The suction mouth of a robot vacuum floats up and down in front of the bin's door, and air passes from one to the other through facing windows. I need the sliding seal between them, carried on the back of the mouth.

Heights are from the floor, with the mouth in its normal place.
- Mouth's back: 92 mm wide, up to 36 mm high; outlet 80 mm wide, from 19.5 to 32.
- Door: flat; inlet 80 mm wide, from 23.5 to 32.5.
- Gap between the two: 3.5 mm at a height of 15, growing to 3.7 at 36.
- The mouth moves 2 mm down and 5 mm up. Only its own weight lowers it, so the seal must not hold it.

Suction is 1,000 Pa, with grit in the air. 150,000 a year.

Foam or rubber would have to be squeezed, and its friction could hold the light mouth up. Felt can wipe with no squeeze at all, and grit does it little harm. At 3.5 mm thick it just fills the gap at the bottom and leaves 0.2 mm at the top. That small leak is the price of free movement.

The window matches the mouth's outlet, 80 x 12.5 mm. Round it lies a border of 4 mm, which the travel decides. With the mouth 2 mm down, the upper border covers 30 to 34 mm and still reaches 1.5 mm above the door's inlet. With it 5 mm up, the lower border covers 20.5 to 24.5 and reaches 3 mm below. The inlet is therefore ringed at both ends.

The piece is die-cut from sheet, 88 x 20.5 mm, with corners rounded to 3 mm.

The model, in CadQuery:

```python
"""Mouth seal, drawn lying flat: x runs across the robot, y is the height from the floor, and z runs from the mouth's back toward the door."""

import cadquery as cq

INLET_W, INLET_Z, INLET_TOP = 80, 22, 32.5
MOUTH_TOP = 36


def oblong(x0, x1, y0, y1, height, r):
    return (
        cq.Workplane("XY", origin=(x0, y0, 0))
        .rect(x1 - x0, y1 - y0, centered=False)
        .extrude(height)
        .edges("|Z")
        .fillet(r)
    )


seal = oblong(-INLET_W / 2 - 4, INLET_W / 2 + 4, INLET_Z - 6.5, MOUTH_TOP, 3.5, 3).cut(
    oblong(-INLET_W / 2, INLET_W / 2, INLET_Z - 2.5, INLET_TOP - 0.5, 3.5, 2)
)

result = seal
```
